- Closes the end of a robot joint over its brake and electronics. It is the coloured face that staff see and bump into.
- Heights run along the joint's axis from the centre of the housing's rim. The housing is Ø150, its rim slanted by 15°.
- A foam ring 4 mm thick lies on the rim, within 0.5 mm of the housing's outside, and should be squeezed to 2.7 mm.
- Six M3 standoffs on Ø128, at 30°, 90° and so on from the rim's high side, end at 20.1 mm. Screws are M3 × 6 with Ø6 washers 0.5 mm thick.
- Wires inside rise to about 12 mm.
- IP54, knocks from parcels, wiped with mild cleaner. The lid must come off with one hex key.
- 6,000 a year, and the colour must survive scratches.

Scratches must not show, so the colour goes through the material. PC-ABS takes knocks, and 6,000 a year pay for a mould.

Above the bead at the rim, the wall is 2.2 mm with 2° of draft, and 1.9 mm round the wells of the screws. The top edge is rounded by 11 mm, so that an arm that touches someone meets no corner there. The six wells break into this rounding, so each opens in a flat that slopes outward by 16°. Plain edges would be corners of about 80° there, so the wells' edges are rounded by 1 mm. The flats' own edges are blunt, about 150° or more, and stay plain. The inside follows the flats, which keeps the wall at 2.2 mm.

The standoffs fix where the screws pull. At each, a well 7 mm wide leads down to a 2.2 mm floor resting on the standoff. The lid thus stops on metal, and the foam's squeeze doesn't depend on how hard someone tightens. The wells are open at the top only, so they leave the mould without slides and carry no edges down the lid's side. Between each well and the wall, the mould's core keeps a fin about 2 mm thick and up to 7 mm high. Where the lid faces up, water can stand in the wells, so the washers must seal the screws' holes.

A bead along the rim is 4 mm high. It stands 1.4 mm proud of the housing at the rim's low side and, because of its draft, 0.6 mm at the high side. Inside it a rebate holds the foam at 2.7 mm, while the bead comes down to 0.8 mm above the housing. It shields the foam from splashes and stiffens the edge between screws.

The model, in CadQuery:

```python
"""Large lid. z = 0 lies 56 mm below the centre of the housing's rim; +x points to the rim's high side."""

import math
import cadquery as cq

CLEAR = {2: 2.4, 2.5: 2.9, 3: 3.4, 4: 4.5, 5: 5.5, 6: 6.6, 8: 9}
SEAM_GAP = 0.5
LID_WALL, LID_DRAFT, LID_TILT, BEAD_PROUD, BEAD_HIGH, WELL = 2.2, 2, 2, 1.4, 4, 7
LID_GAP = 0.8
WELL_FLAT = (5.7, 16)  # the flat round a well's mouth: from the screw in to where it starts, degrees of its slope
GASKET_SET = 2.7
GASKET_INSET = 0.5
BOARD = 1.6
PAD_SET = 3
POST = 30
PLATE = 2


def slope(degrees):
    return math.tan(math.radians(degrees))


# z runs along the joint's axis from the output to the lid, x along the side port
r = 75  # barrel radius
out = 78  # from the port's axis to the output end
top, rim, slant, edge = 87, 56, 15, 11  # top, rim on the axis, slant of the rim, edge radius
posts = (6, 30, 64, 20)  # count, first angle, radius, length of the upper standoff
gear_widths = (8, 14, 24, 4, 4, 13)  # flange web, circular spline, roller bearing, brim, shield, web of the housing
stack, winding = 25, 6  # stack, end winding

post_r = posts[2]
post_angles = [posts[1] + 360 * k / posts[0] for k in range(posts[0])]
z_face = -out - SEAM_GAP
z_seat = z_face + sum(gear_widths[:5])
z_stack = z_seat + 1 + winding
z_shoulder = z_stack + stack
z_wall = z_shoulder + 12
z_board = z_wall + PAD_SET
z_parts = z_board + BOARD
z_plate = z_parts + POST
z_post = z_plate + PLATE + posts[3]
rim_frame = cq.Location((0, 0, rim), (0, 1, 0), -slant)
rim_rise = r * slope(slant)


def polar(radius, angle):
    return cq.Location((0, 0, 0), (0, 0, 1), angle) * cq.Location((radius, 0, 0))


def slab(frame, offset, height):
    """A wide block on the frame's xy plane, raised by offset; a negative height goes down."""
    return cq.Workplane(cq.Plane(frame)).workplane(offset=offset).rect(400, 400).extrude(height)


def at_posts(z):
    return cq.Workplane("XY", origin=(0, 0, z)).polarArray(post_r, posts[1], 360, posts[0])


def lid_body(inset):
    """The lid's outside, or with inset its inside, with the wells of the screws."""
    low = rim - rim_rise - 2
    cone = cq.Solid.makeCone(r - inset, r - inset - 80 * slope(LID_DRAFT), 80)
    body = (
        cq.Workplane(obj=cone)
        .translate((0, 0, low))
        .cut(slab(cq.Location((0, 0, top - inset), (0, 1, 0), -LID_TILT), 0, 200))
        .faces(">Z").edges().fillet(edge - inset)
    )
    crown = cq.Location((0, 0, top), (0, 1, 0), -LID_TILT)
    for a in post_angles:  # each well's mouth, with its rounding, lies in one flat
        flat = crown * polar(post_r - WELL_FLAT[0], a) * cq.Location((0, 0, 0), (0, 1, 0), WELL_FLAT[1])
        body = body.cut(slab(flat, -inset, 200))
    floor = WELL / 2 + 0.8 * inset
    well = cq.Solid.makeCone(floor, floor + 16 * slope(5), 16)
    body = body.cut(at_posts(z_post + LID_WALL - inset).eachpoint(lambda loc: well.moved(loc), True))
    if not inset:  # the mouths of the wells, which people can touch
        wells = body.faces("%CONE").sort(lambda f: f.Area())[:-1]
        body = wells.edges().filter(lambda e: e.geomType() not in ("LINE", "CIRCLE")).fillet(1)
    return body


def lid_skin():
    # the bead along the rim
    bead = cq.Solid.makeCone(r + BEAD_PROUD, r + BEAD_PROUD - 80 * slope(1), 80)
    return (
        cq.Workplane(obj=bead)
        .translate((0, 0, rim - rim_rise - 2))
        .cut(slab(rim_frame, LID_GAP + BEAD_HIGH, 200))
        .faces(">Z").edges().fillet(1.2)
        .union(lid_body(0))
        .cut(slab(rim_frame, LID_GAP, -200))
    )


def gasket_rebate():
    """Inside the bead"""
    return (
        cq.Workplane("XY")
        .circle(r - GASKET_INSET + 0.1)
        .extrude(2 * top)
        .intersect(slab(rim_frame, 0, GASKET_SET))
    )


def lid_holes():
    return at_posts(z_post + LID_WALL).circle(CLEAR[3] / 2).extrude(-LID_WALL)


result = (
    lid_skin()
    .cut(lid_body(LID_WALL))
    .cut(gasket_rebate())
    .cut(lid_holes())
)
```
